We need the plate that closes the rear of a robot's base and carries its electrical sockets; 300 a year. The datum is the plate's centre, x across and y up.

The cast face behind is at least 210 mm wide and runs 63 mm up from the datum. It has a 170 × 90 window on centre and M5 threads at x = −95, 0 and 95, y = ±52. A rubber gasket lies between.

Two upright 16 B housings go side by side. Each needs a 35 × 82 cut-out and four M4 screws on 32 × 103; its flange is 43 × 113, its body behind the plate 34 wide, and its levers sweep 57. Between them, battery cells come out through a 44 × 66 opening centred at x = −1. Its 62 × 92 cover takes M4 screws at x = ±22, y = ±40. The battery board hangs behind on four pressed-in standoffs with 4.2 mm shanks, at x = −28.5 and 38.5, y = ±31.5.

Expect coolant mist, and levers worked by hand. One socket carries 200 V motor feeds; the cast base is earthed. Once wired, nobody can reach behind the plate.

With no access behind, the M4 screws need threads in the plate itself. I take 5 mm mild steel S235, which gives an M4 screw seven turns and stays flat on its gasket between six screws.

The housings sit at x = ±62. Their bodies then end at 79 mm, 6 mm inside the window's edge. Their levers come in to 33.5 mm, which clears the hatch cover by 2.5. The strip between the hatch and either cut-out is at least 21 mm wide, which leaves room for the standoff holes.

The outline is 208 × 120 mm with 6 mm corners, so each housing flange has 3.5 mm of plate above and below it. Laser cutting makes the outline, the cut-outs and the 5.5 mm fixing holes in one pass. The M4 threads and the standoff holes are drilled afterwards. The plate is tumbled to take off the burrs, then powder-coated against the mist with its threads and standoff holes masked, since powder in those holes would keep the 4.2 mm shanks out. The coat and the gasket also part the plate from the earthed base. So a 12 mm circle round one M5 hole is left bare on the outer face, and a toothed washer under that screw's head bonds the plate to the base. Once the screw is tight, its head and the bare steel round it are painted over, or the mist would rust the joint.

The model, in build123d:

```python
"""Connector plate."""

import math
from collections import namedtuple
from build123d import *

X, Y, Z, ORIGIN = Vector(1, 0, 0), Vector(0, 1, 0), Vector(0, 0, 1), Vector(0, 0, 0)
LEAD_IN = 0.6
PITCH = {3: 0.5, 4: 0.7, 5: 0.8, 6: 1, 8: 1.25, 10: 1.5, 12: 1.75, 16: 2}
CLEAR = {3: 3.4, 4: 4.5, 5: 5.5, 6: 6.6, 8: 9, 10: 11, 12: 13.5, 16: 18}
TAP_DRILL = {3: 2.5, 4: 3.3, 5: 4.2, 6: 5, 8: 6.8, 10: 8.5, 12: 10.2, 16: 14}
SINK = {3: 6.5, 4: 8, 5: 10, 6: 11, 8: 15, 10: 18, 12: 20}
DRILL_POINT, JIG_POINT = 140, 118
LARGEST_BORED, MILLED_OVER = 100, 0.04  # larger seats are milled, and aimed at the middle of H8
Seat = namedtuple("Seat", "note way floor d depth fit inner", defaults=(False, 0))  # round pocket or ring face
Holes = namedtuple("Holes", "note way mouths d depth tapped through sink jig cone reamed", defaults=(False, True, 0, False, 0, False))  # sink: (screw, depth) of a counterbore; cone: across a countersink


def tapped(note, way, mouths, size, depth, through=False, jig=False):
    return Holes(note, way, mouths, size, depth, True, through, 0, jig)


def facing(way, at=ORIGIN):
    """The plane at a point whose z looks along way."""
    across = Y if abs(way.X) > 0.7 else X
    return Plane(at, x_dir=across - way * across.dot(way), z_dir=way)


def grid(way, at, w, h):
    return [facing(way, at).from_local_coords((u * w / 2, v * h / 2, 0)) for u, v in ((1, 1), (-1, 1), (-1, -1), (1, -1))]


def corners(points):
    """The corner circles (x, y, radius; negative where hollow) of an anticlockwise polygon of (x, y, radius)."""
    circles = []
    for a, b, c in zip(points[-1:] + points[:-1], points, points[1:] + points[:1]):
        p, r = Vector(b[:2]), b[2] if len(b) > 2 else 0
        u, v = (Vector(a[:2]) - p).normalized(), (Vector(c[:2]) - p).normalized()
        centre = p + (u + v).normalized() * r / math.sin(math.radians(u.get_angle(v)) / 2) if r else p
        circles.append((centre.X, centre.Y, r if v.cross(u).Z > 0 else -r))
    return circles


def box(x0, x1, y0, y1, r):
    return corners([(x0, y0, r), (x1, y0, r), (x1, y1, r), (x0, y1, r)])


def runs(circles, inset=0):
    """The straight runs (from, to, outward normal) of a cord laid anticlockwise round circles."""
    found = []
    for a, b in zip(circles, circles[1:] + circles[:1]):
        p, q = Vector(a[:2]), Vector(b[:2])
        angle = math.atan2(q.Y - p.Y, q.X - p.X) - math.acos((a[2] - b[2]) / (q - p).length)
        out = Vector(math.cos(angle), math.sin(angle))
        found.append((p + out * (a[2] - inset), q + out * (b[2] - inset), out))
    return found


def outline(circles, inset=0):
    lines, edges = runs(circles, inset), []
    for (p, q, out), (after, _, _) in zip(lines, lines[1:] + lines[:1]):
        edges.append(Edge.make_line(p, q))
        if (after - q).length > 1e-6:
            edges.append(Edge.make_tangent_arc(q, Z.cross(out), after))
    return Wire(edges)


def prism(circles, plane, low, high, inset=0):
    return Solid.extrude(plane.offset(low) * Face(outline(circles, inset)), plane.z_dir * (high - low))


def spun(profile, way=Z, at=ORIGIN):
    """A solid of revolution from (radius, height, corner radius) points."""
    area = sum(a[0] * b[1] - b[0] * a[1] for a, b in zip(profile, profile[1:] + profile[:1]))
    section = Plane.XZ * Face(outline(corners(profile if area > 0 else profile[::-1])))
    return facing(way, at) * Solid.revolve(section, 360, Axis.Z)


def hole_profile(f):
    point = lambda d: d / 2 / math.tan(math.radians((JIG_POINT if f.jig else DRILL_POINT) / 2))
    top = [(0, 0.5), (SINK[f.sink[0]] / 2, 0.5), (SINK[f.sink[0]] / 2, -f.sink[1]), (f.d / 2, -f.sink[1])] if f.sink else [(0, 0.5), (f.d / 2, 0.5)]
    if f.cone:
        top = [(0, 0), (f.cone / 2, 0), (f.d / 2, (f.d - f.cone) / 2)]
    if f.tapped:
        core, deep = TAP_DRILL[f.d], drilled_depth(f)
        return top + [(f.d / 2, -tapped_depth(f)), (core / 2, -tapped_depth(f)), (core / 2, -deep), (0, -deep - point(core))]
    return top + [(f.d / 2, -drilled_depth(f)), (0, -drilled_depth(f) - point(f.d))]


def tapped_depth(f):
    return f.depth + 2 * PITCH[f.d] * f.through


def drilled_depth(f):
    return tapped_depth(f) + 2.5 * PITCH[f.d] if f.tapped else f.depth + 0.5 * f.through + 1.5 * f.reamed


def seat_radius(f):
    return (f.d + MILLED_OVER * (f.fit and f.d > LARGEST_BORED)) / 2


def machine(features):
    """Cuts seats, pockets, faces and holes out of the part that is being built."""
    for f in features:
        if isinstance(f, Seat):
            r = seat_radius(f)
            mouth = [(r, f.depth - LEAD_IN), (r + LEAD_IN, f.depth)] if f.fit else [(r, f.depth)]
            tools = [spun([(f.inner / 2, 0), (r, 0), *mouth, (f.inner / 2, f.depth)], f.way, f.floor)]
        elif isinstance(f, Holes):
            tools = [spun(hole_profile(f), f.way, p) for p in f.mouths]
        else:
            tools = [prism(box(-f.w / 2, f.w / 2, -f.h / 2, f.h / 2, getattr(f, "r", 0)), facing(f.way, f.floor), 0, f.depth)]
        add(tools, mode=Mode.SUBTRACT)


INLET_W = 214
INLET_X = -26
INLET_Y = 236
INLET_Z = 88
INLET_AT = Vector(INLET_X, INLET_Y, INLET_Z)
INLET_SCREWS = [INLET_AT + Vector(x, 0, z) for x in (-95, 0, 95) for z in (-52, 52)]
INLET_HOLES = tapped("connector plate", Y, INLET_SCREWS, 5, 10)
BAY_AT = Vector(5, 194, 305)
BAY_SCREWS = [BAY_AT + Vector(x, 0, z) for x in (-88, 0, 88) for z in (-71, 71)]
BAY_HOLES = tapped("cable box cover", Y, BAY_SCREWS, 5, 9.5)
BOX_REAR = 124
LID_AT = Vector(BOX_REAR, -1.5, 139)
LID_SCREWS = (107, 96)
LID_HOLES = tapped("rear lid", X, grid(X, LID_AT, *LID_SCREWS), 5, 10)
Flat = namedtuple("Flat", "t outline cutouts drilled", defaults=((),))


def rectangle(w, h, r, x=0, y=0):
    return box(x - w / 2, x + w / 2, y - h / 2, y + h / 2, r)


def rounds(points, d):
    return [[(p.X, p.Y, d / 2)] for p in points]


def seen(way, at, points):
    """Points as they lie on the plate that sits at a point and looks along way."""
    return [facing(way, at).to_local_coords(p) for p in points]


PLUG_XS = (-62, 62)
PLUG_CUTOUT = (35, 82)
PLUG_SCREWS = (32, 103)
INLET_T = 5
BOARD_SCREWS = (63, 67)
BOARD_T = 1.6
STANDOFF_L = 30
STANDOFF_D = 4.2
BOARD_PLACE = Pos(5, 0, INLET_T - STANDOFF_L - BOARD_T) * Rot(0, 0, 90)
HATCH = rectangle(44, 66, 5, -1)
HATCH_SCREWS = (44, 80)
HATCH_HOLES = tapped("battery cover", Z, grid(Z, Z * INLET_T, *HATCH_SCREWS), 4, INLET_T, True, True)
INLET_BOLTS, BAY_BOLTS, LID_BOLTS = (rounds(seen(way, at, h.mouths), CLEAR[5]) for way, at, h in ((Y, INLET_AT, INLET_HOLES), (Y, BAY_AT, BAY_HOLES), (X, LID_AT, LID_HOLES)))
PLUG_HOLES = tapped("plug housings", Z, [p for x in PLUG_XS for p in grid(Z, Vector(x, 0, INLET_T), *PLUG_SCREWS)], 4, INLET_T, True, True)
STANDOFFS = [(BOARD_PLACE * Pos(p)).position for p in grid(Z, Z * (BOARD_T + STANDOFF_L), *BOARD_SCREWS)]
INLET_OUTLINE = rectangle(INLET_W - 6, 120, 6)
CONNECTOR_PLATE = Flat(INLET_T, INLET_OUTLINE, INLET_BOLTS + [rectangle(*PLUG_CUTOUT, 2, x) for x in PLUG_XS] + [HATCH], [PLUG_HOLES, HATCH_HOLES, Holes("standoffs", Z, STANDOFFS, STANDOFF_D, INLET_T, jig=True)])
f = CONNECTOR_PLATE

with BuildPart() as part:
    with BuildSketch():
        for circles, mode in [(f.outline, Mode.ADD)] + [(c, Mode.SUBTRACT) for c in f.cutouts]:
            if len(circles) == 1:
                with Locations(circles[0][:2]):
                    Circle(circles[0][2], mode=mode)
            else:
                add(Face(outline(circles)), mode=mode)
    extrude(amount=f.t)
    machine(f.drilled)

result = part.part
```
